A cabinet door has a dished front, and this is its strip between the hinge edge and the window. Taking x from the cabinet's centre, heights from the floor and depths from the door's front plane, it runs from the side at x -280, heights 397 to 1,414, to the window's edge at x -150, heights 550 to 1,165 and 10 mm deep, and meets the top and bottom facets along the diagonals between. The door opens 110 degrees about an upright pin at x -274, depth 23, on two hinges 14 mm wide and 101 mm high that start at heights 548 and 1,162 and whose fixed halves run straight back to a plate at depth 45; a bar behind the strip takes the hinge forces, and 80 doors are built a year.

Swinging past the hinges and the plate is what shapes this part. It is 2 mm DC01 sheet, laser-cut and bent once, with the sloping face and the side flange in one piece. The face falls 10 mm over 130 mm and tapers to the height of the window.

The flange is 43.5 mm deep, 1.5 mm short of the plate. As the door opens, its rear corner swings on a radius of √(6² + 20.5²) = 21.4 mm about the pin, and the plate is 22 mm away. A flange 1 mm deeper would strike it.

The hinges reach x -281, right through the flange, so it has two notches 104 mm high. They are open at the rear and run forward to 11 mm ahead of the pin. At 110 degrees that edge passes the fixed hinge half by 1.3 mm; an edge only 9 mm ahead would hit it.

The part in FreeCAD (millimetres):

```python
"""Left door facet. The origin lies in the door's front plane, on the cabinet's centre and 905.5 above the floor; y points up and z forward, so depths are negative."""

import FreeCAD as App
import Part
from FreeCAD import Vector

WIDTH, DEPTH, HEIGHT = 560, 600, 1414
SIDE_X = WIDTH / 2
FRONT_Y = -DEPTH / 2
BASE_TOP, WAIST_H = 370, 27
UPPER_Z = BASE_TOP + WAIST_H
UPPER_H = HEIGHT - UPPER_Z
UPPER_MID = UPPER_Z + UPPER_H / 2
SHEET = 2
BEND_R = 2
DOOR_T, DOOR_DISH, CORNER = 43.5, 10, 6
WINDOW_W, WINDOW_H, WINDOW_BOTTOM = 300, 615, 550
HINGE_Y = -277
HINGE_H = 50
HINGE_GAP = 1
HINGE_SPAN = 614
HINGE_Z = [UPPER_MID - HINGE_SPAN / 2, UPPER_MID + HINGE_SPAN / 2]
HINGE_NOTCH = 11
SIDES = (-1, 1)


def slab(w, h, z0, z1, x=0, y=0):
    return Part.makeBox(w, h, z1 - z0, Vector(x - w / 2, y - h / 2, z0))


def folded(line):
    """The section of a bent sheet whose metal lies to the left of the line."""
    start, corner, end = [Vector(x, 0, z) for x, z in line]
    ways = [(corner - start).normalize(), (end - corner).normalize()]
    n0, n1 = [Vector(-w.z, 0, w.x) for w in ways]
    middle = (n0 + n1).normalize()
    outer_r = BEND_R + SHEET
    # The inner and outer faces of the bend turn about the same centre
    centre = corner + (n0 + n1) * (outer_r / (1 + n0.dot(n1)))

    outer = Part.Arc(centre - n0 * outer_r, centre - middle * outer_r, centre - n1 * outer_r).toShape()
    inner = Part.Arc(centre - n1 * BEND_R, centre - middle * BEND_R, centre - n0 * BEND_R).toShape()
    flat = Part.makePolygon([centre - n1 * outer_r, end, end + n1 * SHEET, centre - n1 * BEND_R])
    flange = Part.makePolygon([centre - n0 * BEND_R, start + n0 * SHEET, start, centre - n0 * outer_r])
    return Part.Face(Part.Wire([outer, *flat.Edges, inner, *flange.Edges]))


def trim(shape, points):
    """Cuts a slanted facet square to its face, along an outline that lies on it."""
    face = Part.Face(Part.makePolygon(points + points[:1]))
    normal = face.normalAt(0, 0)
    return shape.cut(face.translated(normal * (-2 * SHEET)).extrude(normal * (4 * SHEET)))


def side_facet(height, depth, dish, inner_x, inner_y0, inner_y1):
    """The right facet of a dished front with its side flange; its creases run from the corners to inner_x."""
    def spot(x, y):
        return Vector(x, y, -dish * (SIDE_X - x) / (SIDE_X - inner_x))

    edge, past = SIDE_X - CORNER, inner_x - CORNER
    section = folded([(SIDE_X, -depth), (SIDE_X, 0), (inner_x, -dish)])
    facet = section.translated(Vector(0, -height / 2, 0)).extrude(Vector(0, height, 0))
    for s, inner_y in zip(SIDES, (inner_y0, inner_y1)):
        facet = trim(facet, [spot(edge, s * height), spot(edge, s * (height / 2 - CORNER)), spot(inner_x, inner_y), spot(past, inner_y), spot(past, s * height)])
    return facet


def door_side():
    return side_facet(UPPER_H, DOOR_T, DOOR_DISH, WINDOW_W / 2, WINDOW_BOTTOM - UPPER_MID, WINDOW_BOTTOM + WINDOW_H - UPPER_MID)


piece = door_side()
for z in HINGE_Z:
    piece = piece.cut(slab(4 * SHEET, 2 * HINGE_H + HINGE_GAP + 3, -DOOR_T, FRONT_Y - HINGE_Y + HINGE_NOTCH, SIDE_X, z - UPPER_MID + 0.5))

result = piece.mirror(Vector(0, 0, 0), Vector(1, 0, 0))
Part.show(result)
```
